- Closes a motor in a robot joint and holds the shaft's rear bearing.
- Datum: the housing's rear face, z = 0, rearward positive. Angles from the loom's side.
- Housing: 94 mm bore; M3 threads at radius 65.5, at 45, 135, 225 and 315°. Studs with 18 mm standoffs clamp the shield. The motor's windings end at z = −2.
- Bearing: 52 mm outside, z = −1.5 to 5.5, free to slide. A wave washer behind it needs 0.8 mm and pushes with 230 N. Behind the inner ring a collar 43.8 mm across turns with the shaft, z = 5.5 to 8.
- Brake: lowest plate 53 mm across, turning, underside at z = 8. The star above it spins from z = 9.5, 38 mm in radius.
- Catch pin's bush: 8 x 8 mm, top at z = 9, radius 41, 270°. In a fault the pin takes up to 2 kN sideways.
- A cooling block stands at z = 9, radius 44, 135°, on two M3 screws 12 mm apart. It brings 7 W.
- Ways at the edge, from radius 54.5 outward: loom 28 mm wide at 0°, motor leads 20 mm at 90°.
- 2,000 a year.

Bearing, pin and heat all end in this one plate, so I make it from 6061 aluminium, which conducts well and machines cleanly. Nearly everything is round about one axis, so it is turned first. The two cable ways are milled afterwards.

The flange is 3.5 mm thick, enough where the standoffs clamp it. The middle is a hub 98 mm across that rises to z = 9. It gives the pin's bush its full 8 mm of length, so a 2 kN blow presses the hole with 2,000 / (8 × 8) = 31 MPa on average. The pin is struck 1.5 mm above the bush, which raises this to 31 × (1 + 6 × 5.5 / 8) = 160 MPa at the hole's mouth, still within 6061-T6. It also gives the cooling block a flat foot and 7 mm of thread.

The bearing's bore goes on to z = 6.3, where a lip 1.2 mm thick backs the wave washer. The lip's 46 mm hole clears the shaft's collar by 1.1 mm all round. A recess 55 mm across, down to z = 7.5, clears the lowest brake plate by 0.5 mm.

A spigot 1.5 mm long, with 0.04 mm of play in the housing, centres the bearing on the stator's own bore. It ends 0.5 mm short of the windings.

The part in build123d (millimetres):

```python
"""Shoulder end shield. Here z counts from the housing's front face; the datum, its rear face, lies at shield_z = 96."""

import math
from dataclasses import dataclass
from build123d import *

SPIGOT_PLAY = 0.04  # on the diameter, off the shaft
KEY_PROUD = 2
O_CORD = 1.5
LEAD = 0.5  # lead-in chamfer
BREAK = 0.3  # broken edge
PITCH = {2: 0.4, 2.5: 0.45, 3: 0.5, 4: 0.7, 5: 0.8, 6: 1, 10: 1.5}  # screws, nuts and standoffs that clamp metal are set with thread locker
CLEAR = {2: 2.4, 2.5: 2.9, 3: 3.4, 4: 4.5, 5: 5.5, 6: 6.6, 10: 11}


@dataclass(frozen=True)
class Ring:
    """A spigot in a socket, clocked by a dowel in the socket's face and drawn up by radial screws under a rubber band."""
    r: float  # outside
    band: float  # width of the band
    fit: float  # radius of the socket
    m: int
    count: int
    screw: int  # length
    row: float  # the screws lie this far into the band, away from the socket's face
    dowel: tuple = (3, 8)
    lip: float = 0  # on a tube: seam to band
    flare: float = 0  # the band grows by this toward the seam

    @property
    def floor(self):
        return self.r - BAND_THICK

    @property
    def spigot(self):
        return self.lip + self.band + 3

    @property
    def bore(self):
        return self.fit - self.m - 3

    @property
    def dowel_deep(self):
        return self.dowel[1] - KEY_PROUD


BAND_THICK = 1
SHOULDER_RING = Ring(r=72, band=12, fit=66, m=4, count=20, screw=12, row=7)  # screws and dowels under all bands
ELBOW_RING = Ring(r=58, band=12, fit=52, m=4, count=12, screw=12, row=7, lip=7)
WRIST_RING = Ring(r=41, band=8, fit=36, m=2.5, count=12, screw=8, row=4.8, dowel=(2, 6), lip=4)
RUN_GAP = 0.5  # housing to output flange
COLLAR_GAP = 0.4
BRIM = 3  # the flexspline's flange
SEAL_WIDTH = 4
BEARING_WIDTH = 7  # 68 series
BEARING_SECTION = 6
PRELOAD_GAP = 0.8  # wave washer behind the rear bearing
SHIELD_SPIGOT, SHIELD_FLANGE, SHIELD_LIP, SHIELD_HUB = 1.5, 3.5, 7.5, 9
FRICTION, FRICTION_THICK, PRESSURE_THICK, RATCHET_THICK = 0.38, 0.5, 1, 2
RATCHET_RING = 6
HUB_LONG = 4.5
MAGNET_THICK, AIR_GAP = 1.5, 0.5
PIN_STEM = 5
BUSH_D = 8
CARRIER_THICK, BOARD_GAP, BOARD_THICK = 2, 6, 1.6
TUBE_WALL, TAIL_WIDTH = 1.5, 4  # at the cable tube's two seats; its bearing is of the 67 series
NUT_HIGH = 3
TONGUE_LONG = 5
BRIDGE_ANGLE = 135
BRIDGE_LEG = 8
BRIDGE_SCREWS = 12
BRIDGE_CLEAR = 2
BRIDGE_THREAD = 7
SHIELD_PILLAR = 18
TRIM_NARROW = 2.5


def tan(degrees):
    return math.tan(math.radians(degrees))


@dataclass(eq=False)
class Size:
    """One size of joint. z runs from the housing's front face toward the cap; the neck points along +x. Round sizes are radii."""
    name: str
    ring: Ring
    drum: float
    wall: float
    front: float  # front face to the neck's axis
    back: float  # neck's axis to the top of the cap
    seam: float  # joint axis to the end of the blend
    mouth: float  # neck's axis to the middle of the slanted rim
    rim_slant: float
    skirt_slant: float  # of the cap's edge
    cap_wall: float
    bevel: tuple  # the cap's chamfer: wide, high
    dish: tuple  # land, slope and depth of the cap's dish
    pocket: float  # round a cap screw
    pillars: int
    pillar_r: float
    last_pillar: float
    rim: float  # bright edge of the output flange
    web: float  # floor of the output flange
    gear: int
    ratio: int
    gear_r: float
    spline_r: float
    spline: float  # width of the circular spline
    roller: float  # width of the crossed roller bearing
    fixed_r: float
    output_r: float
    outputs: int
    m: int  # of the gear's screws
    fixed_screw: int
    output_screw: int
    motor_r: float
    gap_r: float
    rotor_r: float
    stack: float
    winding: float
    journal: float
    nose: float
    nose_seal: float  # outside
    hub_r: float  # of the encoder hub's thread
    tube: float
    tail: float  # both seats of the cable tube
    tail_r: float  # outside of its bearing
    tip: float  # of the ratchet
    spokes: int
    notch: float  # width of the motor leads' way
    passage: float  # width of the trunk's way, which its finished plug passes
    o_rings: tuple  # inside diameters of the face seals under the circular spline and under the flexspline's brim
    wave: tuple  # the brake's wave washer: outside and inside diameter, sheet, working height, newtons there
    waves: int  # nested
    preload: float  # newtons of the bearings' wave washer, which holds the motor shaft forward against the wave generator's thrust
    knob: float  # height of the release knob
    motor_nm: float  # without end
    amps: float
    gear_nm: tuple  # largest average and repeated peak of the high-torque series
    rated: float  # no more than the gear's average, or the motor through the gear at 80%
    peak: float  # the controller's limit
    speed: float

    def __post_init__(self):
        self.inner = self.drum - self.wall
        self.top = self.front + self.back
        self.socket = self.seam + self.ring.band  # face of a neck that takes an output flange
        self.out_face = -RUN_GAP - self.rim
        self.out_end = self.out_face - self.ring.band
        self.pitch_r = round(self.gear * 1.27, 1)
        self.seat = self.spline + 1 + self.roller + BRIM
        self.bulkhead = self.seat + min(2 * self.m + 1, 10)
        self.sleeve = self.motor_r + self.wall + 0.5
        self.bearing_r = self.journal + BEARING_SECTION
        self.front_seat = self.bearing_r + 0.015  # G7, for retaining compound
        self.seal_r = self.journal + 3.5
        self.bearing_z = self.seat + SEAL_WIDTH + 0.5
        self.stack_z = self.bearing_z + BEARING_WIDTH + 0.5 + self.winding
        self.shield_z = self.stack_z + self.stack + self.winding + 0.5 + SHIELD_SPIGOT
        self.rear_z = self.shield_z - SHIELD_SPIGOT
        self.collar_z = self.rear_z + BEARING_WIDTH
        self.ratchet_z = self.shield_z + SHIELD_HUB + FRICTION_THICK
        self.friction_zs = self.ratchet_z - FRICTION_THICK, self.ratchet_z + RATCHET_THICK
        self.pressure_zs = self.friction_zs[0] - PRESSURE_THICK, self.friction_zs[1] + FRICTION_THICK
        self.wave_zs = [self.pressure_zs[1] + PRESSURE_THICK + k * self.wave[2] for k in range(self.waves)]
        self.hub_z = self.wave_zs[0] + 0.5
        self.shaft_end = self.hub_z + HUB_LONG
        self.magnet_z = self.shaft_end + AIR_GAP + MAGNET_THICK  # face of both encoder rings
        self.tail_z = self.magnet_z + AIR_GAP
        self.nut_z = self.tail_z + TAIL_WIDTH
        self.tube_end = self.nut_z + NUT_HIGH
        self.carrier_z = self.shield_z + SHIELD_FLANGE + SHIELD_PILLAR
        self.board_z = self.carrier_z + CARRIER_THICK + BOARD_GAP
        self.boss_z = self.board_z + BOARD_THICK + self.last_pillar
        self.plate_r = self.pillar_r + 3.3
        self.rib_r = self.plate_r + 0.2  # where a rib stands above the rim
        self.gasket_r = self.plate_r + 0.5
        self.collar_r = self.gear_r - COLLAR_GAP
        self.friction_rs = self.journal + 0.5, self.journal + RATCHET_RING
        self.slip = FRICTION * self.waves * self.wave[4] * sum(self.friction_rs) / 1000 * (self.ratio + 1)
        assert self.slip < self.gear_nm[1]
        self.track_r = self.journal + 4.5  # the motor's encoder ring lies outside this, the output's inside
        self.disc_r = self.track_r + 3
        self.way_r = self.tail - TUBE_WALL
        self.eye_r = self.tube + 2  # hole in the drive board
        self.tie_r = self.eye_r - TONGUE_LONG / 2
        self.pin_r = self.tip + PIN_STEM / 2 + 0.5
        self.notch_r = self.sleeve + 2.5
        self.groove_r, self.recess_r = (self.o_rings[0] + O_CORD) / 2, self.o_rings[1] / 2 + O_CORD
        self.reader_r = self.disc_r - 1
        self.pillar_start = 180 / self.pillars
        self.fixed_start = 15 if self.pillars == 3 else 0  # between the ribs
        self.rim_z = self.front + self.mouth
        self.skirt_z = self.rim_z + TRIM_NARROW + self.drum * (tan(self.rim_slant) - tan(self.skirt_slant))
        self.low_z = self.rim_z - self.drum * tan(self.rim_slant) - 2


SHOULDER = Size("Shoulder", SHOULDER_RING, drum=74.5, wall=4.5, front=80.5, back=95, seam=79, mouth=49, rim_slant=23, skirt_slant=18.5,
                cap_wall=2.5, bevel=(11, 7), dish=(3, 4, 2.5), pocket=4.5, pillars=4, pillar_r=65.5, last_pillar=37, rim=8, web=11,
                gear=32, ratio=120, gear_r=71, spline_r=55, spline=14, roller=22, fixed_r=66, output_r=50, outputs=12, m=5, fixed_screw=35, output_screw=35,
                motor_r=47, gap_r=33, rotor_r=25, stack=30, winding=6, journal=20, nose=17.5, nose_seal=21, hub_r=18, tube=15.5, tail=15, tail_r=18.5, tip=38, spokes=4,
                notch=20, passage=28, o_rings=(86, 118),
                wave=(51.6, 43.5, 0.6, 2.4, 100), waves=2, preload=230, knob=5.3, motor_nm=3.0, amps=15, gear_nm=(281, 459), rated=281, peak=353, speed=120)
ELBOW = Size("Elbow", ELBOW_RING, drum=60, wall=4, front=63.5, back=79, seam=62.5, mouth=39.5, rim_slant=23, skirt_slant=18.5,
             cap_wall=2.5, bevel=(12, 7), dish=(3, 4, 2.5), pocket=4.5, pillars=4, pillar_r=51.5, last_pillar=17, rim=4, web=8,
             gear=25, ratio=100, gear_r=55, spline_r=42.5, spline=10, roller=19, fixed_r=51, output_r=38.5, outputs=12, m=4, fixed_screw=30, output_screw=25,
             motor_r=38, gap_r=26, rotor_r=19, stack=26, winding=5, journal=15, nose=14, nose_seal=17.5, hub_r=13.5, tube=11, tail=10, tail_r=13.5, tip=30, spokes=3,
             notch=18, passage=28, o_rings=(66, 92),
             wave=(39.6, 33.2, 0.5, 1.9, 70), waves=2, preload=145, knob=5.3, motor_nm=1.8, amps=12, gear_nm=(140, 204), rated=140, peak=157, speed=180)
WRIST = Size("Wrist", WRIST_RING, drum=43, wall=3.5, front=49, back=58, seam=45, mouth=23.5, rim_slant=27, skirt_slant=22,
             cap_wall=2, bevel=(8, 5), dish=(1.5, 2.5, 1.5), pocket=3.4, pillars=3, pillar_r=35.5, last_pillar=8, rim=3.5, web=6.4,
             gear=17, ratio=100, gear_r=40, spline_r=30, spline=6.5, roller=15, fixed_r=37, output_r=27, outputs=8, m=3, fixed_screw=25, output_screw=20,
             motor_r=25, gap_r=18, rotor_r=14, stack=14, winding=3, journal=12.5, nose=11, nose_seal=14, hub_r=11, tube=9, tail=8.5, tail_r=11.5, tip=23.5, spokes=3,
             notch=14, passage=22, o_rings=(45, 66),
             wave=(31.6, 26.4, 0.4, 1.6, 50), waves=1, preload=70, knob=2.5, motor_nm=0.42, amps=4.4, gear_nm=(51, 70), rated=32, peak=54, speed=180)
SIZES = (SHOULDER, ELBOW, WRIST)
COOLED = (SHOULDER, ELBOW)  # their boards lose 5 to 7 W, a wrist's under 2
DOWN = (Align.CENTER, Align.CENTER, Align.MAX)


def corners(points):
    """Each corner of a closed profile as (start, middle, end). A third number is a chamfer, or a radius if it is negative."""
    out = []
    for before, here, after in zip(points[-1:] + points[:-1], points, points[1:] + points[:1]):
        at, size = Vector(*here[:2]), here[2] if len(here) > 2 else 0
        back, on = (Vector(*before[:2]) - at).normalized(), (Vector(*after[:2]) - at).normalized()
        half = math.radians(back.get_angle(on)) / 2
        leg = size if size >= 0 else -size / math.tan(half)
        middle = at + (back + on).normalized() * size * (1 - 1 / math.sin(half)) if size < 0 else None
        out.append((at + back * leg, middle, at + on * leg))
    return out


def section(points, plane=Plane.XZ):
    """The face inside a closed profile of (radius, height) corners."""
    found, edges = corners(points), []
    for (start, middle, end), following in zip(found, found[1:] + found[:1]):
        if (end - start).length > 1e-6:
            edges.append(Edge.make_line(start, end) if middle is None else Edge.make_three_point_arc(start, middle, end))
        edges.append(Edge.make_line(end, following[0]))
    return plane * Face(Wire(edges))


def core_d(m):
    return round(m - PITCH[m], 2)


def drilled(d, deep):
    Cylinder(d / 2, deep, align=DOWN, mode=Mode.SUBTRACT)


def tapped(m, deep):
    """A blind thread, drilled three pitches deeper."""
    drilled(m, deep)
    drilled(core_d(m), deep + 3 * PITCH[m])


def facing(at, way):
    """A place whose z points the given way."""
    return Plane(at, z_dir=way).location


def circle_of(r, z, count, start=0, way=1):
    return [Rot(0, 0, start + 360 * k / count) * facing((r, 0, z), (0, 0, way)) for k in range(count)]


def shield_profile(s):
    spigot, hub, lip, recess = s.motor_r - SPIGOT_PLAY / 2, min(s.pin_r + BUSH_D, s.pillar_r - 3.3), s.journal + 3, s.disc_r
    flange, back, floor = s.shield_z + SHIELD_FLANGE, s.shield_z + SHIELD_HUB, s.collar_z + PRELOAD_GAP
    return [(s.bearing_r, s.rear_z, LEAD), (spigot, s.rear_z, BREAK), (spigot, s.shield_z), (s.plate_r, s.shield_z, BREAK), (s.plate_r, flange, BREAK),
            (hub, flange), (hub, back, BREAK), (recess, back, BREAK), (recess, s.shield_z + SHIELD_LIP), (lip, s.shield_z + SHIELD_LIP), (lip, floor), (s.bearing_r, floor)]


def cable_ways(s):
    """Ways past the plates, as angle and width: for the through cable toward the neck, for the motor leads a quarter turn on."""
    return (0, s.passage), (90, s.notch)


def cable_notches(s):
    with BuildSketch(mode=Mode.PRIVATE) as notches:
        for angle, wide in cable_ways(s):
            with PolarLocations(s.notch_r + 15, 1, angle):
                RectangleRounded(30, wide, 4.5)
    return notches.sketch


def bridge_place(s, z=0):
    """The middle of the heat bridge's foot, on the end shield's hub."""
    return Rot(0, 0, BRIDGE_ANGLE) * Pos(s.tip + BRIDGE_CLEAR + BRIDGE_LEG / 2, 0, s.shield_z + SHIELD_HUB + z)


def bridge_screws(place):
    return [place * Pos(0, side * BRIDGE_SCREWS / 2) for side in (-1, 1)]


S, E, W = SIZES
s = S

notches = Pos(0, 0, s.shield_z) * cable_notches(s)
with BuildPart() as shield:
    revolve(section(shield_profile(s)), Axis.Z)
    extrude(notches, SHIELD_FLANGE + BREAK, mode=Mode.SUBTRACT)
    with Locations(circle_of(s.pillar_r, s.shield_z + SHIELD_FLANGE, s.pillars, s.pillar_start)):
        drilled(CLEAR[3], SHIELD_FLANGE)
    with Locations((0, -s.pin_r, s.shield_z + SHIELD_HUB)):
        drilled(BUSH_D, SHIELD_HUB + SHIELD_SPIGOT)  # for the catch pin's bush
    if s in COOLED:
        with Locations(bridge_screws(bridge_place(s))):
            tapped(3, BRIDGE_THREAD)

result = shield.part
```
